When a ceiling air module stands where nothing supports its HEPA panel from below, six of these hold the panel up against foam. Each carries about 165 N downward from foam, air pressure and weight. The datum is the panel's lower edge. The module's end wall has its outer face 2 outside that edge, and offers two M4 threads 36 apart, 93.5 above it; the wall itself ends 74 above it. The panel's frame has a flange 20 wide underneath. The part is taken off for filter changes, and the space outside the wall is 12 mm at most, heads included. It sees dry room air and wiping with isopropanol. Plan for 12,000 a year.

An angle does it: a leg up the wall and a toe under the panel. It is galvanised steel 1.5 thick, blanked in a compound die and folded once.

The toe reaches 18 in from the leg's outer face, so 14.5 of it lies under the frame. If the load sits in the middle of that, the lever to the leg is about 10, and the bend sees 165 x 10 / (60 x 1.5²/6) = 73 MPa, well below yield. The width of 60 also leaves 12 from each screw's middle to the edge.

The leg is 105 high, with two 4.5 holes 95 above its heel. Their screws go in from outside, so the panel can be freed with a screwdriver. Leg and screw heads stand 4.6 outside the wall. The free corners are rounded to 3 for the hands that fit it.

The part in build123d (millimetres):

```python
"""Filter clip, drawn upside down: in use the leg stands up from the heel, and z = 0, the toe's underside, lies 1.5 below the panel's lower edge."""

from build123d import *

PLATE_T = 1.5
BRACKET_CORNER = 3
M4_HOLE = 4.5
HOOK_W = 60
HOOK_H = 105
HOOK_TOE = 18
HOOK_HOLES = (-18, 18)
HOOK_HOLE_H = 95


def folded(points, t, radius=None):
    """The section of a sheet along its middle line."""
    with BuildSketch() as section:
        with BuildLine():
            FilletPolyline(*points, radius=radius or 1.5 * t)
        trace(line_width=t)
    return section.sketch


def bracket(width, height, foot):
    """An angle that hangs from its heel on the x axis, its foot toward y."""
    mid = PLATE_T / 2
    with BuildPart() as angle:
        with BuildSketch(Plane.YZ):
            add(folded([(mid, -height), (mid, -mid), (foot, -mid)], PLATE_T))
        extrude(amount=width / 2, both=True)
        fillet(angle.edges().group_by(Axis.Z)[0].filter_by(Axis.Y) + angle.edges().group_by(Axis.Y)[-1].filter_by(Axis.Z), BRACKET_CORNER)
    return angle.part


def cross_holes(points, d):
    """Holes along y through all."""
    with Locations(*[Location((x, 0, z), (90, 0, 0)) for x, z in points]):
        Hole(d / 2)


with BuildPart() as hook:
    add(bracket(HOOK_W, HOOK_H, HOOK_TOE))
    cross_holes([(x, -HOOK_HOLE_H) for x in HOOK_HOLES], M4_HOLE)

result = hook.part
```
